A small submarine stands on two pipe skids. This strut joins the fore end of one skid to the hull and brings cables inside, dry. Distances run from the skid's axis towards the hull's.
- Skid bend: PVC, 39 mm bore and 43 outside, its end face at 33 mm.
- Hull: PVC, 125 mm outside, its axis at 125 mm.
- Sleeve: 24.85 mm across, from 55 to 67 mm, pilots the strut in the hull.
- A thruster cable enters on the upper side by a gland: M12 x 1.5, thread 7 mm long, 17.1 mm over its corners. Two probe leads come up from the skid.
- Boat set down on one skid end: 80 N upward, the strut sloping 34°.
- 49 kPa outside.
- Two a year, port and starboard.

Bend and hull are PVC, so a PVC strut can be cemented to both. It is turned, then milled.

The gland settles the wall. Ordinary 43/39 pipe has 2 mm, too little for a thread. Here the bore is 25 mm, which also takes the sleeve, and from the gland's spot face to the bore there are 7 mm of thread. The spot face is 19 mm across, enough for the gland's corners, and lies 48.5 mm from the skid's axis.

A 38.85 mm spigot enters the bend by 8 mm up to a shoulder. The other end is hollowed to a radius of 62.55 mm to sit on the hull.

Set down on one skid end, the strut bends with 80 x 52 = 4,150 N mm at the hull. Its section modulus is 6,900 mm³, so it carries 0.6 MPa; even three times that at the gland's hole is little. One shape serves both sides.

The part in build123d (millimetres):

```python
"""Fore strut."""

from build123d import *

BASE = (Align.CENTER, Align.CENTER, Align.MIN)
TOP = (Align.CENTER, Align.CENTER, Align.MAX)
BOND = 0.15  # play of a cemented seat, on the diameter
LEAD_IN = 0.5  # chamfer on seats and spigots
PIPE_D = 125
SKID_D, SKID_BORE = 43, 39  # 40 mm waste pipe to BS 5255
STRUT_SPIGOT_D, STRUT_LAP = SKID_BORE - BOND, 8  # enters the bore of the bend
STRUT_REACH = 125
ELBOW_BRANCH = 33
COPE_R = PIPE_D / 2 + 0.05
STRUT_END = STRUT_REACH - 58.5  # the horns of the cope
SLEEVE_HOLE = 25
STRUT_GLAND_AT, STRUT_FLAT, STRUT_FLAT_L = 48.5, 19.5, 19
GLAND_D = 12


def half_section(*corners):
    """Half section of a round piece from (diameter, z) corners. A third number chamfers that corner, or rounds it if negative."""
    with BuildSketch(Plane.XZ) as section:
        Polygon(*[(d / 2, z) for d, z, *_ in corners], align=None)
        for d, z, edge in (c for c in corners if len(c) == 3):
            corner = section.vertices().sort_by_distance((d / 2, z, 0))[0]
            chamfer(corner, edge) if edge > 0 else fillet(corner, -edge)
    return section.sketch


def facing(origin, way):
    """A place at origin whose z points along way."""
    return Location(Plane(origin, z_dir=way))


def strut_section(start):
    """A strut before it is coped, with the shoulder that seats on its fitting at z = 0; start is that shoulder's distance from the skid's axis."""
    length = STRUT_END - start
    return half_section((SLEEVE_HOLE, -STRUT_LAP, LEAD_IN), (STRUT_SPIGOT_D, -STRUT_LAP, LEAD_IN), (STRUT_SPIGOT_D, 0), (SKID_D, 0, LEAD_IN), (SKID_D, length), (SLEEVE_HOLE, length))


with BuildPart() as strut:
    revolve(strut_section(ELBOW_BRANCH), Axis.Z)
    with Locations((0, 0, STRUT_REACH - ELBOW_BRANCH)):
        Cylinder(COPE_R, 2 * SKID_D, rotation=(0, 90, 0), mode=Mode.SUBTRACT)
    with Locations(facing((0, STRUT_FLAT, STRUT_GLAND_AT - ELBOW_BRANCH), (0, 1, 0))):
        Cylinder(STRUT_FLAT_L / 2, SKID_D, align=BASE, mode=Mode.SUBTRACT)  # spot face and thread for the gland
        Cylinder(GLAND_D / 2, STRUT_FLAT, align=TOP, mode=Mode.SUBTRACT)

result = strut.part
```
